A coloured band marks the pump's product family on the rim of its base, which reaches about 60 °C. The rim is 20.5 mm high: an arc of 107 mm radius over 240°, then a straight tangent at each end to a flat face 92 mm from the axis, where an electronics box covers it. At 60° from the middle of the arc, 11 mm above the rim's lower edge, a vent screw with a 15 mm collar sits on a 15.5 mm spot face; 1,500 bands are needed a year.

Nothing loads this piece, so a thin coloured film is enough: self-adhesive polyester, 0.2 mm thick, cut flat with a steel-rule die and wound round by hand.

It is 20 mm wide, which leaves 0.5 mm of the rim free, so small errors in laying it don't make an edge overhang. The length follows the arc and both tangents, 448 + 2 × 43 = about 535 mm, and stops 1 mm short of the flat face so that the electronics box never sits on film.

The vent's spot face is 15.5 mm across, centred 11 mm up. A closed hole of that size would leave a strip of only 20 − 11 − 7.75 = 1.25 mm above it, which would tear or lift. The opening therefore runs out through the top edge as a slot with a round bottom.

The slot is 17 mm wide, which clears the screw's collar by (17 − 15) / 2 = 1 mm and leaves 11 − 8.5 = 2.5 mm of film below it. A slot no wider than the spot face would clear the collar by only (15.5 − 15) / 2 = 0.25 mm: a band laid 0.5 mm too high or to one side would get under the collar and keep the vent screw from seating.

The model, in build123d:

```python
"""Band."""

import math
from build123d import *

BODY_D = 214
FOOT_D = 184
RING_Z = 57.5
RING_FLAT = 120
VENT_Z = 68.5
VENT_ANGLE = -60
SLOT_W = 17  # 1 mm clear of the vent screw's collar
SPOT_DEPTH = 0.5
BAND_W, BAND_T = 20, 0.2


def polar(radius, angle):
    return radius * math.cos(math.radians(angle)), radius * math.sin(math.radians(angle))


def radial(angle, radius, z, aside=0):
    """A place that faces out from the pump's axis, with its y upward."""
    return Rot(0, 0, angle + 90) * Pos(aside, -radius, z) * Rot(90, 0, 0)


VENT = radial(VENT_ANGLE, BODY_D / 2 - SPOT_DEPTH, VENT_Z)


def base_outline(radius, flat):
    """A circle with two tangents that run out to the flat face behind the electronics box."""
    x, y = polar(radius, flat)
    corner = (radius + FOOT_D / 2 * math.cos(math.radians(flat))) / math.sin(math.radians(flat))
    with BuildSketch() as outline:
        with BuildLine():
            ThreePointArc((x, -y), (radius, 0), (x, y))
            Polyline((x, y), (-FOOT_D / 2, corner), (-FOOT_D / 2, -corner), (x, -y))
        make_face()
    return outline.sketch


with BuildPart() as band:
    with BuildSketch():
        add(base_outline(BODY_D / 2 + BAND_T, RING_FLAT))
        add(base_outline(BODY_D / 2, RING_FLAT), mode=Mode.SUBTRACT)
        with Locations((1 - FOOT_D / 2, 0)):
            Rectangle(2, BODY_D, align=(Align.MAX, Align.CENTER), mode=Mode.SUBTRACT)
    extrude(amount=BAND_W)
    with BuildSketch(Plane(Pos(0, 0, -RING_Z) * VENT)):
        with Locations((0, BAND_W / 2)):
            SlotCenterToCenter(BAND_W, SLOT_W, rotation=90)
    extrude(amount=2, mode=Mode.SUBTRACT)

result = band.part
```
